- Closes the root of a soft air-driven finger, and gives the hand something firm to hold.
- Datum: the finger's rear face and belly plane.
- The finger's rubber tube starts 4 mm from the rear face, where it is 19 mm wide and 19 mm deep.
- The tube's bore has its flat 3 mm above the belly and 1 mm corners. It is 15 mm wide and 14 high at the mouth, and 14.8 by 12.4 at 15 mm from the rear face.
- The hand's socket is 22 × 22 mm and 15 mm deep, open behind.
- An air hose of 3 mm outside diameter enters on the centreline, 9 mm above the belly.
- A belly strip, 11.9 × 0.5 mm, and two 1 mm fibres on the back, 2.5 mm either side of the middle, run on to the rear face.
- Loads: 13 N of air thrust at 0.8 bar, and 78 N·mm of bending at the socket's mouth.
- 50 a year.

The socket bears on this end, so it should be solid and firmer than the finger, yet still bond to it. Silicone of 40 Shore A suits, cast in a two-part mould that opens at the shoulder.

A 4 mm flange continues the finger's outline. An 11 mm pilot fills the bore ahead of it, so the finger is solid for the socket's full 15 mm. The pilot stands 0.2 mm clear of the bore for the bond, but only about 0.1 mm at the top midway along, where the bore dips and the pilot runs straight. It narrows by a further 0.5 mm a side over its last millimetre, to find its way in. The 13 N thrust spreads over roughly 480 mm² of bond, under 0.03 MPa.

The hose port is 3.4 mm, which leaves 0.2 mm of sealant round the hose, and is countersunk to 4.4 mm at the rear. A shallow bed in the belly and two grooves in the back take the strip and the fibres.

The model, in build123d:

```python
"""Root cap. A plug of 40 Shore A. It makes the root solid and firm for the hand's bonded socket, which takes it over the silicone film brushed on the finger."""

from math import prod
from build123d import *

LENGTH = 92
ROOT_CAP, TIP_CAP = 4, 5.5  # the solid ends are cast apart and bonded in
TIP_SEAM = LENGTH - TIP_CAP
ROOT_END = (16.5, 2.3, 15.5, 18.6, 13.5)
ROWS = {ROOT_CAP: (16.5, 2.5, 15.5, 19, 13.5),
        32: (14, 2.4, 15.2, 18, 13.2),
        59: (13.2, 2.2, 14.4, 16.2, 12.7),
        TIP_SEAM: (8, 2, 12.5, 14, 12)}
TIP_END = (4.5, 0.5, 12.5, 13.2, 12)
LOFT_STEP = 8
WALL, CHAMBER_CORNER = 2, 1  # back and sides, in silicone of 10 Shore A
BELLY = 3  # with the fabric; it hardly stretches, so it can be stout where the grip bears
FABRIC, FABRIC_MARGIN = 0.5, 0.8  # thickness, and the rubber that covers each cut edge
ROOT_PLUG = 11
GLUE_GAP, LEAD_IN = 0.2, 0.5
SOLID_ROOT = ROOT_CAP + ROOT_PLUG
FIBRE, LEG_GAP, FIBRE_SUNK = 1, 5, 0.3
SEAT = FIBRE + 0.04  # its groove in the back
TUBE = 3
PORT_BORE, PORT_AT = TUBE + 2 * GLUE_GAP, 9  # its height above the belly


def across(s):
    """The cross plane at s: x toward the back, y across."""
    return Plane.YZ.offset(s)


def steps(start, end):
    count = max(round((end - start) / LOFT_STEP), 3)
    return [start + (end - start) * k / count for k in range(count + 1)]


def sizes(s):
    """The skin's sizes at s: a smooth curve through the rows, which rounds off to the two ends."""
    near = min(max(s, ROOT_CAP), TIP_SEAM)
    weights = [prod((near - other) / (at - other) for other in ROWS if other != at) for at in ROWS]
    row = [sum(w * size for w, size in zip(weights, column)) for column in zip(*ROWS.values())]
    end, cap = (ROOT_END, ROOT_CAP) if s < near else (TIP_END, TIP_CAP)
    return [a + (b - a) * ((s - near) / cap) ** 2 for a, b in zip(row, end)]


def outline(s, pad=0):
    """Seven points round the section: belly edge, side, back edge, crown, and the first three mirrored; pad thickens the belly."""
    depth, crown, back, sides, belly = sizes(s)
    upper = [(-pad, belly / 2), (depth / 2, sides / 2), (depth, back / 2)]
    return [*upper, (depth + crown, 0), *[(x, -y) for x, y in reversed(upper)]]


def section(s, pad=0):
    """The whole section inside the skin. It is cast as round as the air would make it, so the thread wound round the finger's tube is taut from the start."""
    points = outline(s, pad)
    with BuildSketch() as sketch:
        with BuildLine():
            for k in (0, 2, 4):
                ThreePointArc(*points[k:k + 3])
            Line(points[-1], points[0])
        make_face()
    return sketch.sketch


def chamber(s, gap=0):
    """The section of the air chamber, or of a pilot that stands in it with that gap."""
    with BuildSketch() as sketch:
        add(section(s))
        offset(amount=-(WALL + gap))
        split(bisect_by=Plane.YZ.offset(BELLY + gap))
        fillet(sketch.vertices(), CHAMBER_CORNER - gap)
    return sketch.sketch


def on_back(s, y):
    """The fibre's centre in the section at s, y from the middle of the back."""
    depth, crown, back, *_ = sizes(s)
    radius = (back ** 2 / 4 + crown ** 2) / (2 * crown)
    return depth + crown - radius + ((radius - FIBRE_SUNK) ** 2 - y ** 2) ** 0.5, y


def fabric_width(s):
    root, tip = ROOT_END[-1], TIP_END[-1]
    return root + (tip - root) * s / LENGTH - 2 * FABRIC_MARGIN


def skin(s, bed=True, seats=True):
    """The section with the fabric's bed in its belly and the two seats of the fibre in its back."""
    with BuildSketch() as sketch:
        add(section(s))
        if bed:
            Rectangle(2 * FABRIC, fabric_width(s), mode=Mode.SUBTRACT)
        if seats:
            with Locations(on_back(s, LEG_GAP / 2), on_back(s, -LEG_GAP / 2)):
                Circle(SEAT / 2, mode=Mode.SUBTRACT)
    return sketch.sketch


def lofted(profile, start, end):
    """The solid from start to end through the sections that profile(s) gives."""
    with BuildPart() as solid:
        for s in steps(start, end):
            with BuildSketch(across(s)):
                add(profile(s))
        loft()
    return solid.part


with BuildPart() as cap:
    add(lofted(skin, 0, ROOT_CAP))
    nose = SOLID_ROOT - 2 * LEAD_IN
    for s, gap in ((ROOT_CAP, GLUE_GAP), (nose, GLUE_GAP), (SOLID_ROOT, GLUE_GAP + LEAD_IN)):
        with BuildSketch(across(s)):
            add(chamber(s, gap))
    loft(ruled=True)
    with Locations(Plane.YZ.reverse().shift_origin((0, PORT_AT, 0))):
        CounterSinkHole(PORT_BORE / 2, PORT_BORE / 2 + LEAD_IN, counter_sink_angle=90)  # air port

result = cap.part
```
